Seven wires leave a hollow shaft in the middle of a circuit board, and they twist by 175° each way as the joint turns. Please design the support to which a cable tie holds them, so that the twist never reaches their plug.

Datum: top face of the board, shaft axis at x = 0, y = 0.
- Wire bundle: 6.4 mm thick, centred on the axis. It must stay there.
- Fixing points: two of the board's M3 pillar threads, at (−26.2, 26.2) and (−26.2, −26.2).
- In the way: a solenoid 16 mm across at (−29.5, 0), 6.4 mm high, the motor's plug at (0, 14) and the brake's plug at (−14.5, 0).
- The cover's roof is 19 mm above the board.

The tie must not slip off upward. The pull is only that of the wires. The part touches live electronics, so it has to insulate. Quantity: 4,500 a year.

It must insulate, stay stiff on thin legs and cost little at 4,500 a year, so it is moulded in glass-filled nylon.

Two legs, 2 mm thick and 3.4 mm wide, run from the screw eyes to a post. They pass on either side of the solenoid and the brake's plug, and bow about 2 mm away from the shaft. The post stands at x = −5 with a radius of 1.65 mm at its foot, so its side is 0.15 mm from the bundle and the tie pulls the wires hardly off centre.

The post gives the tie 6 mm of height. A head 1.5 mm thick overhangs it by about 2 mm, away from the wires, and stops the tie from slipping off. That overhang would need a slide. Instead, a window through the base lets the mould's core reach the head's underside. Its sides lean 3.5°, so that steel shuts on steel without scuffing.

CAD program (build123d, mm):

```python
"""Large cable bracket."""

import math
from types import SimpleNamespace
from build123d import *

FIT = 0.02  # off the radius of a pilot
CLEAR = {2: 2.4, 2.5: 2.9, 3: 3.4, 4: 4.5, 5: 5.5, 6: 6.6, 8: 9, 10: 11}


def two_sizes(**rows):
    return [SimpleNamespace(**{name: pair[k] for name, pair in rows.items()}) for k in (0, 1)]


LARGE, SMALL = two_sizes(
    name=("Large", "Small"),
    r=(58, 38), wall=(4, 3), blend=(4, 3),
    end=(-63, -49), face=(-65.5, -51.5),  # the housing's end, the output face
    nose_r=(55.8, 36.3),  # the housing's end under the seam band
    crease=(-47, -35), crease_slope=(14, 10), crease_step=(0.7, 0.6),
    rim=(45, 31.5), rim_slope=(13, 11),
    branch=(75, 51), branch_r=(56, 36),
    top=(80, 60), cap_r=(56, 36.4), cap_wall=(2.4, 1.6), cap_roof=(3.4, 2), cap_edge=(3, 3), bead=(3.5, 2.5), crown=(0, 1.5),
    cap_angles=((45, 135, 225, 315), (60, 180, 300)), cap_pocket=(3.2, 4.5), pocket_d=(8.6, 6),
    dowel=(4, 3), dowel_length=(16, 12),
    # module face: pilot and screw ring
    bolt_r=(50, 31.5), bolts=(12, 6), bolt=(4, 3), bolt_depth=(8.5, 7), bolt_phase=(22.5, 42.5),
    pilot_r=(44, 26), pilot=(7, 6), branch_flange=(12, 9.5),
    # shelf that carries the drive, and bosses for the cap's posts
    shelf=(-34.5, -30), shelf_t=(8, 6), skirt_r=(54.4, 35.2), boss=(34, 23.5), boss_r=(3.7, 3.2), post=(40, 30), post_screw=(3, 2.5),
    # output flange and cable tube
    flange_r=(54, 34.8), flange_t=(5, 4), well_r=(30, 17), hub_bolt_r=(23.5, 10.5), hub_bolts=(8, 6), hub_bolt=(5, 3),
    tube_r=(9.5, 5.5), tube_bore=(8, 4.25), tube_collar=(12, 7.5),
    # crossed roller bearing, which the gear's maker supplies with it; it may be tilted by a third of its static moment rating
    seat=(-59.5, -47.5), cup=(-41, -35), race_r=(32, 16.5), roller_d=(5, 3), row=(-47.5, -39), tilt=(220, 41), bearing_r=(45, 26.5), tie_head=(-53, -43), tie_length=(50, 40),
    # strain wave gear
    gear=(25, 14), pitch_r=(31.75, 17.8), spline_r=(44, 25), spline_w=(10, 6), tie_r=(40, 22), o_ring=(70, 38), cord=(1, 0.6),
    cup_boss_r=(20, 11.5), cup_boss=(5, 3), cup_bolt_r=(15, 8.5), cam_hub_r=(17, 11), cam_hub=(6, 5), cam_bore=(12, 7.25), cam_flat=(11.4, 6.85), cam_neck_r=(14, 8.5),
    case_r=(46, 28), case_bore=(32.75, 18.5), lug_r=(53.9, 34.7), scallop_at=(53, 40),
    # motor
    floor=(-9, -11), stator_r=(42.5, 25), gap_r=(31.5, 17.5), rotor_bore=(25.5, 13), stack=(6.5, 3), stack_l=(18, 8), overhang=(1, 2), winding=(5.5, 4), lead_d=(2, 1.4), motor_amps=(9.4, 1.6),
    ball_bearing=("6805", "6802"), journal_r=(12.5, 7.5), ball_r=(18.5, 12), ball_w=(7, 5), shaft_bore=(10, 6),
    front_bearing=(-4.5, -7), seal_r=(17.5, 11.5), seal_w=(4, 3), retainer_r=(21.5, 15),
    # pin brake
    brake=(27, 16), brake_t=(2, 1.5), brake_bore=(21, 14.5), brake_r=(27, 17.5), tooth_r=(32, 22), clutch_r=(17.5, 11.5), clutch_screw=(8, 5),
    spring_t=(1.7, 0.5), spring_strip=(0.5, 0.25), spring_turns=(2, 1), spring_waves=(3, 4), spring_free=(5.2, 2.2), spring_force=(245, 34), spring_shim=(0.3, 0),
    plate=(35, 21.6), plate_t=(8.6, 6.6), pin_at=(29.5, 20), pin_d=(4, 3), coil_d=(16, 12), coil_l=(20, 16), coil_thread=(10, 8),
    # encoders and drive board
    ring_r=(18, 12), steady_bore=(9, 5), steady_r=(12, 7.5), steady_w=(4, 3),
    board_r=(45, 27.5), board_post_r=(37, 21.5), board_post=(12, 10), bundle_r=(3.2, 2.1), leg_bow=(2.5, 0.5), mount_z=(32.3, 18), mount_angle=(15, 0),
    inner_socket=((37.5, 272, 178), (14, 0)), outer_socket=((22.5, 12), (21, 0)), motor_socket=((14, 90, 180), (17.5, 90)),  # radius, angle, turn
    brake_socket=((14.5, 180), (12, 251, 19)), encoder_socket=((38, 301.5, 58.5), (18.5, 270)),
    # ratings at the joint: the gear's limits for average and for repeated peak torque, and degrees a second
    rated=(133, 13.5), peak=(207, 34), speed=(150, 180),
)
FLOOR_T = 9
RING_W = 3
BOARD_T = 1.6
CUP_PILOT = 1.5
LINING_T = 0.5
BOARD_ANGLES = (45, 135, 225, 315)
READER = (15, 7, 8)
READER_GAP = 0.4
BRACKET_T = 2
BRACKET_LEG = 3.4
BRACKET_HUB = 5.5
TIE_POST_H = 6
TIE_WINDOW, SHUT_OFF = (3.3, 3), 3.5  # the window under the tie post's head, and the lean of its sides, where steel shuts on steel
for m in (LARGE, SMALL):
    m.flange_rim, m.flange_top = m.face + m.flange_t, m.seat + 1
    m.spline = m.floor - m.spline_w
    m.dog_z = m.spline - m.cam_hub / 2
    m.roller = m.roller_d / math.sqrt(2)
    m.cup_seat, m.floor_top, m.retainer = m.cup - CUP_PILOT, m.floor + FLOOR_T, m.front_bearing + m.ball_w
    m.spring_seat = m.brake + m.brake_t + LINING_T
    m.clutch = m.spring_seat + m.spring_shim + m.spring_t
    m.plate_r, m.plate_top = m.stator_r + 0.5, m.plate + m.plate_t
    m.steady = m.plate_top + 1
    m.tail, m.tube_end = m.steady - 0.4, m.steady + m.steady_w + 1 + RING_W
    m.tie_post = -m.bundle_r - 1.8
    m.board = m.plate_top + m.board_post
    m.board_top = m.board + BOARD_T
    m.reader_y, m.reader_z = -(m.ring_r + READER_GAP + READER[1] / 2), m.tube_end - READER[2]  # its top is level with the output ring's in both sizes
    m.reader_land = round(m.reader_z - m.plate_top, 3)
    m.lead_r = (m.stator_r + m.case_r) / 2 - 0.2
    m.lead_z = m.stack + m.stack_l + m.winding / 2
    m.dowel_floor, m.slot_w, m.slot_depth = m.branch_r - 2 - m.dowel_length, m.dowel + FIT, m.pilot - 1
    m.boss_bore = m.case_r + 0.5
    m.scallop_r = m.scallop_at - m.case_r - 0.1
UP = (Align.CENTER, Align.CENTER, Align.MIN)


def polar(r, degrees):
    return r * math.cos(math.radians(degrees)), r * math.sin(math.radians(degrees))


def board_posts(m):
    return [polar(m.board_post_r, angle) for angle in BOARD_ANGLES]


def tie_window(m):
    """The mould's core reaches up here to the underside of the post's head."""
    return Pos(m.tie_post - 2.4, 0, 0) * Solid.extrude_taper(Face.make_rect(*TIE_WINDOW), (0, 0, BRACKET_T + TIE_POST_H), SHUT_OFF)


m = LARGE

post, feet = (m.tie_post, 0), board_posts(m)[1:3]
with BuildPart() as bracket:
    with BuildSketch():
        for foot in feet:  # bowed away from the shaft and the motor's plug
            SlotArc(Edge.make_three_point_arc(foot, (Vector(foot) + Vector(post)) / 2 - Vector(m.leg_bow, 0), post), BRACKET_LEG)
        with Locations((m.tie_post - 1, 0)):  # joins the legs to the post beside the window
            Circle(BRACKET_HUB / 2)
        with Locations(feet):
            Circle(m.post_screw + 0.4)
            Circle(CLEAR[m.post_screw] / 2, mode=Mode.SUBTRACT)
    extrude(amount=BRACKET_T)
    with Locations((*post, BRACKET_T)):
        Cone(1.65, 1.55, TIE_POST_H, align=UP)
    with Locations((m.tie_post - 1.2, 0, BRACKET_T + TIE_POST_H)):
        Box(4, 1.8, 1.5, align=UP)
    add(tie_window(m), mode=Mode.SUBTRACT)

result = bracket.part
```
